- Root plate of the long guiding handle on a crane-hung lifter; it bolts the handle to the main beam.
- Datum: the plate's centre.
- Behind it is a flat steel pad, 370 × 60 mm and 10 mm thick, with M8 threads at 172 mm either side and 12 mm above and below the datum. The screws are M8 × 20 with 13 mm heads.
- In front, two rails of closed tube, 20 mm wide and 50 mm high, are welded on at 152 mm either side. Air must be able to leave them during welding.
- Worst load: 400 N pressed down on the handle, 735 mm in front of the pad and 302 mm to one side.
- Painted, indoors; 300 a year.

The side load puts 400 × 454 / 304 = 597 N on the nearer rail, and 439 N m on the joint with the pad. If the plate pivots on its lower edge, the upper screw pulls 8.8 kN and the lower 3.8 kN.

Those screws sit 10 mm from the rail's side, so the plate bends by 126 N m across its 60 mm height. At 12 mm thick that is 88 MPa, comfortable for S355. It also leaves 8 mm of each screw in the pad.

The outline copies the pad, 370 × 60 mm, and the laser cuts everything in one pass: four 9 mm clearance holes, and one more 9 mm hole behind each rail as its vent. The screw heads clear the rails by 3.5 mm before welding.

The part in CadQuery (millimetres):

```python
"""Handle flange. The origin is the centre of the face that lies on the pad; y is up, and z points forward to the rails."""

import cadquery as cq

RAIL_X = 152
FLANGE_L = 370
FLANGE_H = 60
FLANGE_T = 12
HANDLE_BOLT, HANDLE_BOLT_X, HANDLE_BOLT_PITCH = 8, 172, 24
CLEARANCE = {3: 3.4, 4: 4.5, 5: 5.5, 6: 6.6, 8: 9, 10: 11}  # ISO 273


def corners(x, y, at=(0, 0)):
    return [(at[0] + i * x, at[1] + j * y) for i in (-1, 1) for j in (-1, 1)]


HANDLE_HOLES = corners(HANDLE_BOLT_X, HANDLE_BOLT_PITCH / 2)


def handle_plate(thickness, hole):
    return (
        cq.Workplane("XY")
        .rect(FLANGE_L, FLANGE_H)
        .extrude(thickness)
        .edges("|Z")
        .fillet(4)
        .faces(">Z")
        .workplane(origin=(0, 0, thickness))
        .pushPoints(HANDLE_HOLES)
        .hole(hole)
    )


flange = (
    handle_plate(FLANGE_T, CLEARANCE[HANDLE_BOLT])
    .faces(">Z")
    .workplane(origin=(0, 0, FLANGE_T))
    .pushPoints([(-RAIL_X, 0), (RAIL_X, 0)])
    .hole(CLEARANCE[HANDLE_BOLT])  # vents the rails in welding
)

result = flange
```
